When an exoskeleton helps its wearer to straighten up, the harness cloth pulls forward on the back unit's sheet chassis with 190 N, and this part is what clamps the cloth there. With the midpoint between its two M4 screws as datum, on the cloth's front face, the screws stand 52 mm to either side and run rearward through cloth and chassis; round the part, the harness's 8 mm foam has an opening 118 mm wide and 14 mm high with 5 mm corners. An unbroken 6 mm foam pad, 144 mm wide and 48 mm high, covers that opening. The wearer's back rests on the pad, so nothing hard may come within 2.5 mm of the 8 mm foam's face, sweat soaks in, and 300 a year are wanted.

The bar is a beam between two screws 104 mm apart. Taking the whole pull at its middle, the moment is 190 x 104 / 4 = 4,940 N mm. A section 10 mm high and 4.76 mm thick sees 131 MPa, about half the yield of 6061-T6. At 3 mm thick it would see 330 MPa and bend for good.

In 8 mm of foam, 4.76 mm leaves 3.2 mm over the metal. The screw heads must not use that up, so they are countersunk flush. A countersink is 9 mm across, nearly the bar's full height, so each end widens to a 13 mm eye with 2 mm of metal round it. Overall length is 117 mm.

The outline is laser-cut, then drilled and countersunk. The inside corners where the bar meets its eyes are rounded at 5 mm, and the drum rounds its edges so that they don't cut the cloth. Anodising resists the sweat.

The model, in CadQuery:

```python
"""Yoke bar: x across, y up, z rearward from its front face. The midpoint between the screws on the cloth's front face is at (0, 150, 4.76)."""

import cadquery as cq

CLEAR = {2.5: 2.9, 3: 3.4, 4: 4.5, 5: 5.5}  # clearance holes
SUNK = 2.24  # ISO 10642: a countersink's diameter, as a share of its screw's
ANCHOR_AT = (52, 175)
ANCHOR_SCREW = 25
YOKE_BAR = (10, 4.76)
YOKE_BAR_EYE = 13

x, y = ANCHOR_AT[0], ANCHOR_AT[1] - ANCHOR_SCREW
width, thick = YOKE_BAR
eyes = [(x, 0), (-x, 0)]

bar = (
    cq.Workplane("XY", origin=(0, y, 0))
    .box(2 * x, width, thick, centered=(True, True, False))
    .pushPoints(eyes)
    .circle(YOKE_BAR_EYE / 2)
    .extrude(thick)
)

# The corners where the bar meets its eyes
bar = bar.edges("|Z").filter(lambda e: abs(e.Center().x) < x).fillet(5)

# Clearance holes, countersunk at 90 degrees in the front face
bar = (
    bar.faces("<Z")
    .workplane(origin=(0, y, 0))
    .pushPoints(eyes)
    .cskHole(CLEAR[4], SUNK * 4, 90)
)

result = bar
```
